Our robot carries a 3 kg recoilless disruptor beside its forearm, on a 14 mm round bar. Design the piece that holds this bar to the arm. The bar runs parallel to the forearm's flat side, with its axis 48 mm out from that face. The face has two M6 threads, 11 mm deep and 56 mm apart along the bar, both 18 mm above the bar's axis. They run through into the arm, whose electronics must stay dry.

The tool may sit up to 285 mm ahead of the middle of the threads; count double its weight for jolts. Operators in gloves must be able to release the bar and slide it out without tools, working from below. Rain, mud and hosing are normal. We'll want 60 of them a year.

Jolted, the tool's moment is 2 × 3 × 9.81 × 0.285 = 17 Nm. Over screws 56 mm apart that is about 300 N each, little for M6. What matters is a long grip on the bar, so the piece is 80 mm long with a 14.25 mm bore right through it. Two M6 wing screws from below, 44 mm apart, press the bar against the top of the bore. Each has about 11 mm of thread.

Seen from the end it is a C: a 10 mm foot on the arm, a 28 mm stem and a head round the bar. The recess between foot and head saves weight. The fixing screws go in through 11 mm holes in the head and clamp the foot, so a 20 mm screw reaches 10 mm into the arm. Threadlocker holds these screws and seals their threads, which open into the arm.

I mill it from 6061. The recess has 8.5 mm corners for a 16 mm cutter.

The part in FreeCAD (millimetres):

```python
"""Tool clamp. x runs ahead along the bar, y is up and z points out from the arm; the origin lies on the arm's face, level with the bar's axis."""

import FreeCAD as App
import Part
from FreeCAD import Vector
from math import sqrt

FORE_HALF = 27
RAIL_D = 14
RAIL_PLAY = 0.25
RAIL_OUT = 75
CLEAR = {3: 3.4, 4: 4.5, 5: 5.5, 6: 6.6, 8: 9}
CAP_HEAD = {3: 5.5, 4: 7, 5: 8.5, 6: 10}
LEAD_IN = 0.5
PX = Vector(1, 0, 0)
NY = Vector(0, -1, 0)
PZ = Vector(0, 0, 1)

CLAMP_SCREWS = [(-28, 18), (28, 18)]


def rounded(corners, radius=0, x=0):
    """A right-angled polygon at x through corners (y, z) or (y, z, fillet radius)."""
    points = [Vector(x, c[0], c[1]) for c in corners]
    radii = [c[2] if len(c) > 2 else radius for c in corners]
    starts, ends, arcs = [], [], []
    for k, (point, r) in enumerate(zip(points, radii)):
        back = (points[k - 1] - point).normalize()
        on = (points[(k + 1) % len(points)] - point).normalize()
        starts.append(point + back * r)
        ends.append(point + on * r)
        middle = point + (back + on) * (r * (1 - sqrt(0.5)))
        arcs.append(Part.Arc(starts[-1], middle, ends[-1]).toShape() if r else None)
    edges = []
    for k, arc in enumerate(arcs):
        if arc:
            edges.append(arc)
        edges.append(Part.LineSegment(ends[k], starts[(k + 1) % len(starts)]).toShape())
    return Part.Face(Part.Wire(edges))


def drill(shape, points, out, d, depth):
    """Holes from points on a face that looks along out."""
    for point in points:
        shape = shape.cut(Part.makeCylinder(d / 2, depth, point - out * depth, out))
    return shape


def seat(shape, points, out, d, depth, lead_in=LEAD_IN):
    shape = drill(shape, points, out, d, depth)
    for point in points:
        shape = shape.cut(Part.makeCone(d / 2, d / 2 + lead_in, lead_in, point - out * lead_in, out))
    return shape


def counterbore(shape, points, out, m, depth, sunk):
    shape = drill(shape, points, out, CLEAR[m], depth)
    for point in points:
        head = Part.makeCylinder((CAP_HEAD[m] + 1) / 2, sunk, point - out * sunk, out)
        # the cylinder's seam lies towards the open side of the slot
        shape = shape.cut(head.rotated(point, out, 90))
    return shape


reach = RAIL_OUT - FORE_HALF
profile = rounded([(-18, 0, 0), (28, 0, 0), (28, 10, 2), (10, 10, 8.5), (10, reach - 14, 8.5), (28, reach - 14, 2), (28, reach + 14), (-18, reach + 14)], 5, x=-40)
p = profile.extrude(PX * 80)
p = seat(p, [Vector(40, 0, reach)], PX, RAIL_D + RAIL_PLAY, 80)
p = counterbore(p, [Vector(x, y, reach + 14) for x, y in CLAMP_SCREWS], PZ, 6, reach + 14, reach + 4)
p = drill(p, [Vector(x, -18, reach) for x in (-22, 22)], NY, 6, 18)

result = p.removeSplitter()
Part.show(result)
```
